This swinging arm starts and stops a snow blower's impeller. Pulling a wire must press an idler against the slack drive belt; letting go must free the belt and brake it.

Origin at the arm's pivot, y to the left, z up, seen from behind:
- Pivot: a sleeve 16 mm in outside diameter, fixed in the arm.
- Released idler: y = 20, z = 124, on an M10 bolt. It swings about 10° to the left to tighten. Belts vary in length, so it needs ±6 mm of setting.
- Wire: comes from y = −20, z = −202 and pulls with up to 230 N.
- Return spring: hung from y = 60, z = 66; about 46 N when released.
- Driven pulley: centre at y = 88, z = −62. The belt's back runs on it at 113 mm radius, and its middle lies 46 mm behind the mounting plate.

The arm itself has a free slot from 16 to 36 mm behind that plate. Damp and salty; 3,000 a year.

One rigid piece can tighten and brake, because the two jobs lie on opposite sides of the pivot. The idler sits above it and the brake shoe about 142 mm below. Swinging the idler into the belt carries the shoe off the pulley, and the return spring reverses both.

I cut the arm from 4 mm S235 by laser and bend the shoe up from the same sheet. After the pivot sleeve is welded in, it is zinc plated. The shoe is 26 mm wide and reaches back across the whole belt. Released, it bears on the belt's back and presses it into the groove.

The wire's eye lies 76 mm from the pivot, where the pull is square to its arm, so about 13 mm of wire tightens the belt. The spring's hole is 60 mm to the side. The idler bolt has a slot with 12 mm of travel, which gives the ±6 mm of setting without moving the shoe. Broad webs join the eye, the spring's hole and the shoe to a 32 mm eye round the pivot.

The model, in FreeCAD:

```python
"""Auger arm. The idler is set along a slot to suit the belt; the shoe at the other end brakes the released belt.

Drawn where it sits in the machine, not from its pivot: x points forward, y to the left and z up from the ground.
The pivot lies at y = -88, z = 310, and the mounting plate's rear face at x = 228.
"""

import FreeCAD as App
import Part
from FreeCAD import Vector
from math import acos, asin, atan2, cos, degrees, hypot, radians, sin

X = Vector(1, 0, 0)
SIDES = (1, -1)
BOSS_D = 16
BOSS_L = 24.6
AUGER_Z = 200
WORM_CENTRES = 48
DRUM_X = 231
DRUM_Z = AUGER_Z + WORM_CENTRES
PLATE = 3
FRAME_FRONT = DRUM_X - PLATE
DECK_Z = 380
CRANK_Z = DECK_Z + 133
AUGER_BELT = dict(x=182, z=DRUM_Z, small=35, large=110, w=16.5, h=9.5, top=3)  # 5L section; pitch radii
IDLER_R = 25
ARM_T = 4
AUGER_PIVOT = (-88, 310)
BRAKE_ANGLE = 225


def polar(r, angle):
    return r * cos(radians(angle)), r * sin(radians(angle))


def blob(x, *circles):
    """The face at x drawn tight round circles (y, z, r), given anticlockwise."""
    ways = [degrees(atan2(b[1] - a[1], b[0] - a[0]) - acos((a[2] - b[2]) / hypot(b[0] - a[0], b[1] - a[1]))) for a, b in zip(circles, circles[1:] + circles[:1])]

    def on(c, angle):
        dy, dz = polar(c[2], angle)
        return Vector(x, c[0] + dy, c[1] + dz)

    edges = []
    for k, c in enumerate(circles):
        middle = ways[k - 1] + (ways[k] - ways[k - 1]) % 360 / 2
        edges.append(Part.Arc(on(c, ways[k - 1]), on(c, middle), on(c, ways[k])).toShape())
        edges.append(Part.LineSegment(on(c, ways[k]), on(circles[(k + 1) % len(circles)], ways[k])).toShape())
    return Part.Face(Part.Wire(edges))


def flange(origin, outward, up, width, leg, t):
    """A bend of radius t and its leg. It starts at origin on the sheet's far face, and turns from outward toward up."""
    along = outward.cross(up)
    start = origin - along * (width / 2)

    def at(a, b):
        return start + outward * a + up * b

    s = t * sin(radians(45))
    edges = [
        Part.LineSegment(at(-1, 0), at(0, 0)),
        Part.Arc(at(0, 0), at(2 * s, 2 * t - 2 * s), at(2 * t, 2 * t)),
        Part.LineSegment(at(2 * t, 2 * t), at(2 * t, t / 2 + leg)),
        Part.LineSegment(at(2 * t, t / 2 + leg), at(t, t / 2 + leg)),
        Part.LineSegment(at(t, t / 2 + leg), at(t, 2 * t)),
        Part.Arc(at(t, 2 * t), at(s, 2 * t - s), at(0, t)),
        Part.LineSegment(at(0, t), at(-1, t)),
        Part.LineSegment(at(-1, t), at(-1, 0)),
    ]
    return Part.Face(Part.Wire([e.toShape() for e in edges])).extrude(along * width)


def slack_side(belt, z, off):
    """The point (y, z) that lies off outside a belt's right run, level with z on the run."""
    a = asin((belt["large"] - belt["small"]) / (CRANK_Z - belt["z"]))
    along = (CRANK_Z + belt["small"] * sin(a) - z) / cos(a)
    r = belt["small"] + belt["top"] + off
    return -r * cos(a) - along * sin(a), CRANK_Z + r * sin(a) - along * cos(a)


AUGER_IDLER = slack_side(AUGER_BELT, 432, IDLER_R - 20)
ARM_X = FRAME_FRONT - BOSS_L - 0.2
ARM_CABLE = (-20, 277)
ARM_SPRING = (-28, 296)
ARM_KNEE = (-82, 205)
IDLER_SET = 6

out, across = Vector(0, *polar(1, BRAKE_ANGLE)), Vector(0, *polar(1, BRAKE_ANGLE + 90))
shoe = Vector(ARM_X, 0, DRUM_Z) + out * (AUGER_BELT["large"] + AUGER_BELT["top"] - 0.2 - ARM_T)
hook = (ARM_SPRING[0], ARM_SPRING[1] - 7.8)

web = [
    shoe + across * 13,
    shoe + across * 13 - out * 14,
    Vector(ARM_X, ARM_KNEE[0] + 8, ARM_KNEE[1] + 4),
    Vector(ARM_X, ARM_KNEE[0] - 10, ARM_KNEE[1]),
    shoe - across * 13,
]
faces = [
    blob(ARM_X, *[(AUGER_IDLER[0] + s * IDLER_SET, AUGER_IDLER[1], 12) for s in SIDES], (*AUGER_PIVOT, 16)),
    blob(ARM_X, (*AUGER_PIVOT, 16), (*ARM_KNEE, 12)),
    blob(ARM_X, (*AUGER_PIVOT, 16), (*ARM_CABLE, 7)),
    blob(ARM_X, (*hook, 7), (ARM_SPRING[0] - 24, hook[1], 7), (*ARM_CABLE, 7)),
    Part.Face(Part.makePolygon(web + web[:1])),
]
arm = faces[0].extrude(X * ARM_T)
for face in faces[1:]:
    arm = arm.fuse(face.extrude(X * ARM_T)).removeSplitter()

arm = arm.cut(Part.makeCylinder((BOSS_D + 0.2) / 2, ARM_T, Vector(ARM_X, *AUGER_PIVOT), X))
arm = arm.cut(blob(ARM_X, *[(AUGER_IDLER[0] + s * IDLER_SET, AUGER_IDLER[1], 10.2 / 2) for s in SIDES]).extrude(X * ARM_T))
for point in (ARM_CABLE, hook):
    arm = arm.cut(Part.makeCylinder(4 / 2, ARM_T, Vector(ARM_X, *point), X))

result = arm.fuse(flange(shoe + X * ARM_T, out, -X, 26, 33, ARM_T)).removeSplitter()
Part.show(result)
```
